Corner post between two decks of a trolley cabinet. Datum: mid-height, on the centre line of the face towards the cabinet's middle; z runs outwards.

- Decks 300 mm apart, with sockets 44 × 30 mm at the mouth, centred at z = 17.5, at least 28 deep, tapering 0.6° a side. Countersunk 4.2 × 19 screws enter 10 mm from the mouth through either 44 mm end, or through the socket's floor, at z = 14.5.
- An end panel screws to z = 0 at heights ±70.
- Hinges or a back panel screw to the outer face, z = 35, at ±122 and ±133, through 3 mm with 4.2 × 16 screws.
- Drawer runners have tongues 33.4 high and 20.4 wide, starting 0.85 mm to either side of centre, 6.7 deep, at heights −17.5 and 122.5.
- A door 2 mm beside the post stops at z = 31.
- 350 N down; 50 N sideways at the top.
- Wet cleaning; 30,000 a year.

One post must serve left and right corners, so its features are symmetrical left and right. It is a PP injection moulding: a channel 49 × 35 mm with 3 mm walls, open towards the cabinet so that no long core is needed.

Rungs every 35 mm stiffen it and form pockets for the runner tongues; a thin web in those pockets guides each tongue. The channel's screw bosses lie along the mould's pull.

A 28 mm spigot at each end tapers with its socket and wedges across the 44 mm width. It is 29 mm deep, leaving 0.5 mm a side at the mouth for moulding scatter. Pilots in both flanks and the tip accept a screw from either side or from the end. These six pilots lie across the mould's pull and need slides. The shoulders carry the weight.

Held at both ends, 50 N sideways gives 50 × 150 = 7.5 N m, about 8 MPa at the spigot's root in its weaker direction. Small nubs 5 mm proud of the sides stop the door.

CAD program (CadQuery, mm):

```python
"""Post. Lies along y, open side on z = 0, smooth face up."""

from math import radians, tan
import cadquery as cq

WALL, RIB, THIN_RIB, ROOT_R = 3, 2.1, 1.8, 1
DRAFT = 1
RIB_DRAFT = 0.6
SCREW_L = 16
POST_SCREW_L = 19
PILOT = 3.3
BOSS = 8.6
SOCKET = (44, 30)
POST_W, POST_D, POST_H = 49, 35, 300
SPIGOT_D, SPIGOT_L, LEAD_IN = 29, 28, 2
CROSS, WEB_Z = 10, 14.5  # a spigot's screws, from its shoulder and from the post's open side
CELL, CELLS, RUNG = 35, 8, 1.2
SPIGOT_Z = (POST_D - SPIGOT_D) / 2
EDGE = 12
EAR_Y = 2 * CELL
RUNNER_Y = (-CELL / 2, 3.5 * CELL)
LEDGE_PITCH = 30
AXIS_OUT = 8
LEAF_SCREWS = (122, 133)


def pads(size, z0, z1, at, r=0, draft=DRAFT, blend=0):
    """Rectangular pads, ribs or pockets, with corners of radius r, narrowing from z0 to z1; blend rounds the edges of a pocket's floor."""
    plan = cq.Sketch().push(at).rect(*size).reset()
    if r:
        plan = plan.vertices().fillet(r).reset()
    solids = cq.Workplane("XY", origin=(0, 0, z0)).placeSketch(plan).extrude(z1 - z0, taper=draft)
    if blend:
        solids = solids.faces(">Z").edges().fillet(blend)
    return solids


def rounds(d, z0, z1, at, draft=RIB_DRAFT):
    """Round bosses or holes."""
    return cq.Workplane("XY", origin=(0, 0, z0)).pushPoints(at).circle(d / 2).extrude(z1 - z0, taper=draft)


def spigot():
    """A post's upper spigot. It wedges between its socket's end walls, and takes a screw in either flank or in its tip."""
    root, tip, side = POST_H / 2, POST_H / 2 + SPIGOT_L, SOCKET[0] / 2
    narrow, top = side - SPIGOT_L * tan(radians(RIB_DRAFT)), POST_D - SPIGOT_Z
    room = (2 * (narrow - WALL), SPIGOT_L - WALL), [(0, (root + tip - WALL) / 2)]
    cross = (0, root + CROSS, WEB_Z)
    plug = (
        cq.Workplane("XY", origin=(0, 0, SPIGOT_Z))
        .polyline([(-side, root), (side, root), (narrow, tip), (-narrow, tip)])
        .close()
        .extrude(SPIGOT_D)
        .faces(">Y")
        .edges()
        .chamfer(LEAD_IN)
    )
    plug = plug.cut(pads(room[0], SPIGOT_Z, WEB_Z - RIB / 2, room[1], 1.5, RIB_DRAFT))
    plug = plug.cut(pads(room[0], top, WEB_Z + RIB / 2, room[1], 1.5, RIB_DRAFT))
    plug = plug.union(cq.Workplane("YZ", origin=cross).circle(BOSS / 2).extrude(narrow - WALL / 2, both=True))
    plug = plug.union(cq.Workplane("XZ", origin=cross).circle(BOSS / 2 - 0.3).extrude(CROSS - SPIGOT_L))
    for pilot in spigot_pilots():
        plug = plug.cut(pilot)
    return plug


def spigot_pilots():
    """The pilot holes in the upper spigot's two flanks and its tip."""
    depth = POST_SCREW_L - 1
    flanks = [
        cq.Workplane("YZ", origin=(s * SOCKET[0] / 2, POST_H / 2 + CROSS, WEB_Z))
        .circle(PILOT / 2)
        .extrude(-s * depth, taper=RIB_DRAFT)
        for s in (-1, 1)
    ]
    tip = (
        cq.Workplane("XZ", origin=(0, POST_H / 2 + SPIGOT_L + 1, WEB_Z))
        .circle(PILOT / 2)
        .extrude(depth, taper=RIB_DRAFT)
    )
    return [*flanks, tip]


inside, last = POST_W - 2 * WALL, POST_H / 2 - WALL - (CELLS * CELL + RUNG) / 2
face_holes, ears = [(0, s * y) for y in LEAF_SCREWS for s in (-1, 1)], [(0, s * EAR_Y) for s in (-1, 1)]
top_x = POST_W / 2 - POST_D * tan(radians(DRAFT))
post = (
    cq.Workplane("XZ")
    .polyline([(-POST_W / 2, 0), (POST_W / 2, 0), (top_x, POST_D), (-top_x, POST_D)])
    .close()
    .extrude(POST_H / 2, both=True)
    .faces(">Z")
    .edges("|Y")
    .fillet(3)
)
upper = spigot()
post = post.union(upper).union(upper.rotate((0, 0, 0), (0, 0, 1), 180))
post = post.union(
    pads((POST_W + 10, 4), 0, POST_D + AXIS_OUT - EDGE, [(0, y + s * LEDGE_PITCH / 2) for y in RUNNER_Y for s in (-1, 1)])
)  # nubs; the shut door stops on them
# Ladder of pockets, webs beside the runners' tongues and screw bosses
post = post.cut(
    pads((inside, CELL - RUNG), 0, POST_D - WALL, [(0, (k + 0.5 - CELLS / 2) * CELL) for k in range(CELLS)], 1.5, RIB_DRAFT, ROOT_R)
)
post = post.cut(
    pads((inside, last), 0, POST_D - WALL, [(0, s * (POST_H / 2 - WALL - last / 2)) for s in (-1, 1)], 1.5, RIB_DRAFT, ROOT_R)
)
post = post.union(pads((THIN_RIB, CELL), POST_D - WALL, 0, [(0, y) for y in RUNNER_Y], draft=RIB_DRAFT))
post = post.union(rounds(BOSS, POST_D - WALL, POST_D - SCREW_L, face_holes))
post = post.cut(rounds(PILOT, POST_D, POST_D - SCREW_L + 2, face_holes))
post = post.union(rounds(BOSS + 0.4, POST_D - WALL, 0, ears))
post = post.cut(rounds(PILOT, 0, POST_D - WALL, ears))

result = post
```
